- Covers the gap between a robot's chest covers and its neck. It stands still while the head turns and nods.
- Datum: top of the neck plate, on the neck's axis; y runs back, z up.
- Neck plate: two M3 threads at y = ±29. Four screw heads, 4.5 mm wide and 2.5 high, stand on it on a 40.5 mm circle.
- The front frame plate ends at y = -40, level with the datum.
- Chest covers end below this part along a line. In front: z = -12 in the middle, 5 at x = ±48, 27 at x = ±84. Behind: 10 out to x = ±30, then rising to 27 at ±84.
- The covers' skin carries on upward: half width 88 at z = 22, 63 at 30, 49 at 38.
- With the head facing forward, the chin dips to z = 21 in front of y = -44, the nape to 32 behind y = 24. The head nods 50° and turns 150° either way, and takes chin and nape round with it.
- The neck's bracket turns with its underside at z = 47, out to 36 mm from the axis. Nothing above z = 45.
- 100 a year.

Two jobs meet here: the outside continues the chest, and the top makes way for a nodding head. That gives a free-form shell with a cup inside. For 100 a year a mould doesn't pay, so it is sintered in PA12 and painted.

The outer skin follows the chest's shape and is 2 mm thick. Its lower edge runs 0.4 mm above the covers' line. In front it hangs below the neck plate as a bib, whose back lies at y = -61 or further forward, which keeps it about 21 mm off the frame plate.

Inside, a cup of 70 mm outside and 66 inside stands on the neck plate. Its floor is 2.5 mm thick, with a 47.5 mm hole that clears the ring of screw heads, 45 mm across. Two M3 screws through the floor hold the collar, and are reached from above.

The top is dished all round the neck, because the head takes its chin round with it. The dish lies at z = 19 out to 50 mm from the axis, 2 mm below the chin's lowest point. From there it rises outward by 20°, and meets the outer skin at z = 27 at the sides. 2.5 mm of material is left under it.

Higher lips beside the neck would hide the gap under the head, but they are in the way of a head that nods while turned aside: at 90° the chin meets them at a nod of about 24°, and at the full 50° it would stand some 22 mm deep in them. So the collar has no such lips, and the gap stays in view.

The part in build123d (millimetres):

```python
"""Collar. Here z counts from the floor: the brief's datum, the top of the neck plate, lies at TORSO_TOP, z = 1064."""

import math
from bisect import bisect
from collections import namedtuple
from functools import cache
from itertools import accumulate
from build123d import *
from build123d.topology import SkipClean

SHOULDER_Z = 1027
Thread = namedtuple("Thread", "pitch clear head counterbore countersink")
METRIC = {2: Thread(0.4, 2.4, 3.8, 4.2, None), 2.5: Thread(0.45, 2.9, 4.5, 4.8, None), 3: Thread(0.5, 3.4, 5.5, 6, 6.72),
          4: Thread(0.7, 4.5, 7, 7.5, 8.96), 5: Thread(0.8, 5.5, 8.5, 9, 11.2)}  # ISO 273, ISO 4762, ISO 10642
Bearing = namedtuple("Bearing", "name bore outside width race")
B6801 = Bearing("6801", 12, 21, 5, 14.9)
Module = namedtuple("Module", "d length ring housing skirt bore screw circle count boss collar out_screw out_circle out_count pilot "
                              "tail tube shaft bearing stator stator_bore drum cup nest overhang encoder rated peak rpm grams")
M47 = Module(47, 68, 2, (22, 45), 0, 35, 2.5, 40.5, 4, 31, 33.5, 3, 23, 4, 13, 24, 8, 10, B6801, 35, 24, 19, None, None, 0, 24, 3, 12, 344, (48, 30, 6, 47, 14))
WALL = 2
SEAM = 0.4
BOSS_FLOOR = 2.5
ADD, CUT, KEEP = Mode.ADD, Mode.SUBTRACT, Mode.INTERSECT
FAR = 1400


def polar(radius, angle, centre=(0, 0)):
    return centre[0] + radius * math.cos(math.radians(angle)), centre[1] + radius * math.sin(math.radians(angle))


def outline(*corners):
    """A polygon of (u, v) or (u, v, corner radius)."""
    face = Face(Wire.make_polygon([(c[0], c[1], 0) for c in corners]))
    for u, v, radius in (c for c in corners if len(c) == 3):
        face = face.fillet_2d(radius, [face.vertices().sort_by_distance((u, v, 0))[0]])
    return face if face.normal_at().Z > 0 else -face


def mirrored(*half):
    """The corners of an outline that is symmetric about u = 0, from those of its right half."""
    return [*half, *[(-c[0], *c[1:]) for c in reversed(half) if c[0]]]


def disc(d, u=0, v=0):
    return Face(Wire.make_circle(d / 2, Plane((u, v, 0))))


def panel(u0, u1, v0, v1, radius=0):
    return outline(*[(u, v, radius) if radius else (u, v) for u, v in ((u0, v0), (u1, v0), (u1, v1), (u0, v1))])


def prism(axis, sketch, start=-FAR, end=FAR):
    """A sketch drawn out along an axis. Its (u, v) are (y, z) for "x", (x, z) for "y" and (x, y) for "z"."""
    plane, way = {"x": (Plane.YZ.offset(start), (1, 0, 0)), "y": (Plane.XZ.offset(-start), (0, 1, 0)), "z": (Plane.XY.offset(start), (0, 0, 1))}[axis]
    return Solid.extrude(plane * sketch, Vector(way) * (end - start))


def pad(axis, sketch, start=-FAR, end=FAR, mode=ADD):
    add(prism(axis, sketch, start, end), mode=mode)


def spun(*profile):
    """A profile of (radius, z) revolved about Z."""
    return Solid.revolve(Plane.XZ * outline(*profile), 360, Axis.Z)


def holes(cutter, places):
    with SkipClean():
        add([place * cutter for place in places], clean=False, mode=CUT)


def plain_hole(d, depth, above=0):
    return spun((0, above), (d / 2, above), (d / 2, -depth), (0, -depth))


TORSO_TOP = SHOULDER_Z + 37
COLLAR_SCREW_Y = 29
AROUND = 32


def evened(rows, step):
    """Rows at even steps, on curves that pass through the given ones and never overshoot them."""
    rows = sorted((r[0], -r[1], *r[1:]) if len(r) == 5 else r for r in rows)
    steps = [math.hypot(b[0] - a[0], max(abs(v - u) for u, v in zip(a[1:5], b[1:5]))) for a, b in zip(rows, rows[1:])]
    rates = [[(v - u) / h for u, v in zip(a, b)] for a, b, h in zip(rows, rows[1:], steps)]
    slopes = [rates[0], *([2 * p * q / (p + q) if p * q > 0 else 0 for p, q in zip(a, b)] for a, b in zip(rates, rates[1:])), rates[-1]]
    run, count, out = [0, *accumulate(steps)], max(round(sum(steps) / step), 5), []
    for s in (run[-1] * i / count for i in range(count + 1)):
        k = min(bisect(run, s), len(steps)) - 1
        t, h = (s - run[k]) / steps[k], steps[k]
        out.append([(1 + 2 * t) * (1 - t) ** 2 * a + t * (1 - t) ** 2 * h * p + t * t * (3 - 2 * t) * b + t * t * (t - 1) * h * q
                    for a, b, p, q in zip(rows[k], rows[k + 1], slopes[k], slopes[k + 1])])
    return out


def girth(z, x0, x1, y0, y1, n):
    """Points round one row."""
    points = []
    for k in range(AROUND):
        u, v = polar(1, 360 * k / AROUND + 45)
        reach = (abs(u) ** n + abs(v) ** n) ** (-1 / n)
        points.append(Vector((x0 + x1) / 2 + (x1 - x0) / 2 * u * reach, (y0 + y1) / 2 + (y1 - y0) / 2 * v * reach, z))
    return points


def hoop(points):
    way = (8 * (points[1] - points[-1]) - points[2] + points[-2]) / 12
    return Wire([Edge.make_spline([*points, points[0]], [way, way], parameters=list(range(AROUND + 1)), scale=False)])


def inset(rows, wall, shut):
    """The rows of the room inside a wall. It runs out past each end that is not shut."""
    fine = evened(rows, 0.25)
    first, last = fine[0][0] + (wall if shut[0] else -0.6), fine[-1][0] - (wall if shut[1] else -0.6)
    room = []
    for z in (first + (last - first) * (1 - math.cos(math.pi * k / 120)) / 2 for k in range(121)):
        here = min(fine, key=lambda row: abs(row[0] - z))
        near = [(row, math.sqrt(wall ** 2 - (row[0] - z) ** 2)) for row in fine if abs(row[0] - z) < wall] or [(here, wall)]
        room.append((z, *[way * min(way * row[k] - reach for row, reach in near) for k, way in ((1, -1), (2, 1), (3, -1), (4, 1))], here[5]))
    return room


@cache
def body(rows, wall=0, shut=(False, False), step=8):
    """The solid through the rows or, with a wall, the room inside it."""
    return Solid.make_loft([hoop(girth(*row)) for row in evened(inset(rows, wall, shut) if wall else rows, step)])


def block(x0=-FAR, x1=FAR, y0=-FAR, y1=FAR, z0=-FAR, z1=FAR):
    return prism("z", panel(x0, x1, y0, y1), z0, z1)


def hollow(room, *standing):
    """Takes the room out of the active part, and leaves the bosses and ribs that stand in it."""
    add(room.cut(*standing) if standing else room, mode=CUT)


TORSO_ROWS = ((790, 42, -42, 42, 2), (794, 58, -56, 54, 2.6), (801, 72, -68, 66, 3.4), (811, 82.5, -75, 74, 4.2), (824, 87, -78, 78, 4.6), (850, 89.5, -80, 80, 4.6), (890, 93, -83, 82, 4.4), (930, 98, -85, 84, 4.2),
              (955, 104, -86, 84, 4), (972, 114, -85, 83, 4), (988, 121, -84, 82, 4), (1010, 122, -81, 79, 4), (1045, 121.5, -72, 73, 4.2), (1068, 119.5, -61, 64, 4.4), (1079, 110, -53, 57, 4),
              (1086, 88, -47, 52, 3.2), (1094, 63, -41, 46, 2.5), (1102, 49, -37, 42, 2.1), (1111, 40, -35, 40, 2))


def neckline():
    """All that lies above the chest covers' edge. The collar starts SEAM higher."""
    front = prism("y", outline(*mirrored((0, 1050, 30), (48, 1068, 120), (84, 1091), (84, 1130))), -120, 0)
    return front + prism("y", outline(*mirrored((48, 1074, 80), (84, 1091), (84, 1130))), 0, 120)


def collar_screws():
    return [Pos(0, side * COLLAR_SCREW_Y, TORSO_TOP) for side in (1, -1)]


def collar_dish():
    """It runs all round the neck, as the head takes its chin round with it."""
    return spun((0, 1083), (50, 1083), (100, 1101), (100, 1130), (0, 1130))


@cache
def make_collar():
    with BuildPart() as collar:
        add(body(TORSO_ROWS, step=11))
        hollow(body(TORSO_ROWS, WALL, step=11), prism("z", disc(70), 1000, 1200), Pos(0, 0, -WALL - 0.5) * collar_dish())
        add(Pos(0, 0, SEAM) * neckline() + prism("z", disc(72), TORSO_TOP, 1120), mode=KEEP)
        add(block(y0=-44, z1=TORSO_TOP), mode=CUT)
        pad("z", disc(66), TORSO_TOP + BOSS_FLOOR, 1200, CUT)
        pad("z", disc(M47.circle + 7), 1000, 1200, CUT)
        add(collar_dish(), mode=CUT)
        holes(plain_hole(METRIC[3].clear, 0, BOSS_FLOOR), collar_screws())
    return collar.part


result = make_collar()
```
